Two small friction clutches protect the camera drives of a pipe crawler when someone turns the head by hand, and each needs one of these washers, 400 a year. In each clutch a brass pinion, 16 mm across its teeth, slips on a 7 mm stainless hub that has a flat 2.9 mm from its axis; a disc spring, 14 mm outside and 7.2 inside, presses on the pinion with about 370 N through the washer. The clutch slips at 0.55 N m, half of it at the washer's face, and the washer must not turn on the hub, or the spring and its nut would be dragged round. It runs in dry air.

The washer is a second friction face that has to stay still while the pinion slips. Its hole is therefore a D, 7.15 mm across with the flat 2.98 mm from the centre, which slides over the hub but can't turn on it.

Half the slip torque, 0.275 N m, lands near one corner of that flat, about 2 mm from the middle. That is some 140 N on the edge of a thin sheet. Soft stainless would burr there and stick on the hub, so I use hard 301 spring strip, which also wears well against brass.

At 0.5 mm it takes little length from the stack. The outside matches the spring's 14 mm, so the spring's rim presses on metal all round. Laser cutting from hard strip gives the shape in one step, with no tool to make and no heat treatment afterwards. The laser does leave a burr along the edges on one side, which would score the brass and shift the slip torque, so the washers must be deburred before they are fitted.

CAD program (CadQuery, mm):

```python
"""Clutch washer."""

import cadquery as cq

CLUTCH_D = 7
CLUTCH_FLAT = 2.9
CLUTCH_WASHER_T = 0.5
CLUTCH_SPRING = (14, 7.2, 0.8, 1)


bore = (
    cq.Workplane("XY")
    .circle((CLUTCH_D + 0.15) / 2)
    .extrude(CLUTCH_WASHER_T)
    .intersect(
        cq.Workplane("XY", origin=(-CLUTCH_D, 0, 0)).box(
            CLUTCH_D + CLUTCH_FLAT + 0.08,
            2 * CLUTCH_D,
            CLUTCH_WASHER_T,
            centered=(False, True, False),
        )
    )
)

washer = (
    cq.Workplane("XY")
    .circle(CLUTCH_SPRING[0] / 2)
    .extrude(CLUTCH_WASHER_T)
    .cut(bore)
)

result = washer
```
